A micro servo tilts a drone's camera through a pair of spur gears. Design the gear on the servo.

Positions are along the servo's output axis, from the body's middle plane:
- Servo face at 9.5 mm. The output shaft ends at 12.4 mm; it is 3.4 mm in diameter with two flats 2.6 mm apart, which begin at 9.9 mm.
- The shaft's end has a 1.1 mm pilot hole for a 1.4 × 4 mm screw with a 2.7 mm head.
- Mating gear: nylon, 30 teeth, module 0.5, 20° pressure angle, teeth from 12 to 14.5 mm. Its axis is 15 mm away. It has a tooth square to its shaft's flats, which points at this gear when the camera is level.
- 90° of servo must give 90° of camera, with both shafts' flats parallel.
- Peak torque 13 mN·m, 300°/s, no grease.
- Quantity: 100,000 a year.

Equal angles mean equal gears, so this one also has 30 teeth of module 0.5. The pitch diameter is 15 mm, which fits the centre distance. Acetal runs dry against nylon, and moulding gives teeth and flatted bore together.

Peak tooth load is 13 N·mm / 7.5 mm = 1.7 N. On a 2.5 mm face that is about 4 MPa at the tooth's root, so the small module is enough. The teeth are thinned for 0.1 mm of backlash. They are turned by half a pitch against the flats, so a gap meets the other gear's tooth when both shafts stand square.

A 5.8 mm hub reaches 1.9 mm back toward the servo for more hold on the flats, and stops 0.6 mm short of its face. The bore has 0.1 mm of play on its round sides and ends at a 1 mm wall. The screw passes through this wall and pulls it onto the shaft, with its head in a well. The web is cored to 1.5 mm, so that hub, web and rim cool alike and the teeth stay round.

Across its flats the bore is 2.58 mm, a light press onto the shaft's 2.6 mm. With 0.1 mm of play there too, the gear could turn 2.7° either way when the screw's grip slips, so a reversal could lose 5.4°, against 0.8° from the backlash.

CAD program (build123d, mm):

```python
"""Servo pinion. z = 0 lies 12 mm from the servo's middle plane, and z points away from the servo."""

import math
from build123d import *

MODULE, GEAR_TEETH, GEAR_X, GEAR_W, BACKLASH = 0.5, 30, 12, 2.5, 0.1
SERVO_FACE = 9.5
OUTPUT_D, OUTPUT_FLATS, OUTPUT_END = 3.4, 2.6, 12.4
SMALL_CLEAR = 1.6
SMALL_WELL = 3.1


def slope(degrees):
    return math.tan(math.radians(degrees))


def polar(r, degrees):
    return r * math.cos(math.radians(degrees)), r * math.sin(math.radians(degrees))


def peg(d, z0, z1, draft=0.5):
    """A boss or core pin: d across at its tip z0, growing toward its root z1."""
    plane, length = Plane((0, 0, z0), z_dir=(0, 0, z1 - z0)), abs(z1 - z0)
    return Solid.make_cone(d / 2, d / 2 + length * slope(draft), length, plane) if draft else Solid.make_cylinder(d / 2, length, plane)


def flatted(d, flats, z0, z1):
    with BuildPart() as shaft:
        with BuildSketch(Plane.XY.offset(z0)):
            Circle(d / 2)
            Rectangle(flats, d, mode=Mode.INTERSECT)
        extrude(amount=z1 - z0)
    return shaft.part


def gear_teeth(phase):
    """An involute wheel, 20 degrees, from z = 0 to its width."""
    pitch = MODULE * GEAR_TEETH / 2
    base, root, tip = pitch * math.cos(math.radians(20)), pitch - 1.25 * MODULE, pitch + MODULE

    def half_angle(r):
        roll = math.acos(min(1, base / r))
        return math.degrees((math.pi * MODULE - BACKLASH) / 4 / pitch + slope(20) - math.radians(20) - math.tan(roll) + roll)

    with BuildPart() as wheel:
        with BuildSketch():
            with BuildLine():
                for k in range(GEAR_TEETH):
                    middle, step = phase + 360 * k / GEAR_TEETH, 360 / GEAR_TEETH
                    for way in (-1, 1):
                        ThreePointArc(*(polar(r, middle + way * half_angle(r)) for r in (root, pitch, tip)))
                    Line(polar(tip, middle - half_angle(tip)), polar(tip, middle + half_angle(tip)))
                    Line(polar(root, middle + half_angle(root)), polar(root, middle + step - half_angle(root)))
            make_face()
        extrude(amount=GEAR_W)
        with Locations((0, 0, GEAR_W)):  # the web is cored out between hub and rim
            add(peg(2 * root - 2.6, -1, 0.1, 5) - peg(6.6, 0.2, -1.1, 5), mode=Mode.SUBTRACT)
    return wheel.part


floor = OUTPUT_END - GEAR_X
with BuildPart() as pinion:
    add(gear_teeth(180 / GEAR_TEETH))
    add(peg(OUTPUT_D + 2.4, SERVO_FACE + 0.6 - GEAR_X, 0))
    # The bore is a light press across the shaft's flats, so that the gear can't rock on them
    add([flatted(OUTPUT_D + 0.1, OUTPUT_FLATS - 0.02, -3, floor), peg(SMALL_WELL, floor + 1, GEAR_W + 0.1), peg(SMALL_CLEAR, 0, GEAR_W, 0)], mode=Mode.SUBTRACT)

result = pinion.part
```
